A robot's shoulder hub is open on one side so that its screws can be reached. That opening needs a removable cover, which is also the most visible spot on the arm.

- Hub face: 128 mm across, with a 104 mm opening in its middle
- Four M4 threads, 10 mm deep, on a 58 mm radius, 90° apart
- Nothing stands within 50 mm behind the face
- The cover swings with the arm and carries no load beyond its own weight
- Dust, splashes and wiping down
- Three a robot, 600 a year; must come off with one hand tool

With no load to carry, the cover only has to centre itself, lie flat and look clean. A plain disc would hang on its screws' clearance and could sit visibly off centre. So it gets a spigot 4 mm deep and 103.8 mm across, 0.1 mm clear all round in the opening, with a 0.5 mm chamfer to lead it in.

The visible disc is 3 mm thick and 126 mm across. That keeps its edge 1 mm inside the hub's rim, where a small error doesn't show, and still leaves 2.7 mm of metal outside the four 4.5 mm screw holes.

Disc and spigot are turned from a sawn slice of 6061, which takes a coloured anodised finish that survives wiping. The holes are drilled in a jig.

CAD program (CadQuery, mm):

```python
"""Hub cap."""

import math
import cadquery as cq

CLEAR = {3: 3.4, 4: 4.5, 5: 5.5, 6: 6.6, 8: 9, 10: 11, 12: 13.5}
LEAD_IN = 0.5
HUB_POCKET = 104
CAP_D = 126
CAP_T = 3
CAP_SPIGOT = 4
CAP_SCREW_R = 58
CAP_SCREWS = 4


def polar(radius, angle):
    return radius * math.cos(math.radians(angle)), radius * math.sin(math.radians(angle))


def circle_of(radius, count, start=0):
    return [polar(radius, start + 360 * i / count) for i in range(count)]


CAP_HOLES = circle_of(CAP_SCREW_R, CAP_SCREWS, 180 / CAP_SCREWS)

CAP_PROFILE = [(HUB_POCKET / 2 - 0.1 - LEAD_IN, -CAP_SPIGOT), (HUB_POCKET / 2 - 0.1, LEAD_IN - CAP_SPIGOT), (HUB_POCKET / 2 - 0.1, 0),
               (CAP_D / 2, 0), (CAP_D / 2, CAP_T - LEAD_IN), (CAP_D / 2 - LEAD_IN, CAP_T)]

cap = (
    cq.Workplane("XZ")
    .polyline([(0, -CAP_SPIGOT), *CAP_PROFILE, (0, CAP_T)])
    .close()
    .revolve(360, (0, 0), (0, 1))
)
screw_holes = cq.Workplane("XY").pushPoints(CAP_HOLES).circle(CLEAR[4] / 2).extrude(CAP_T)

result = cap.cut(screw_holes)
```
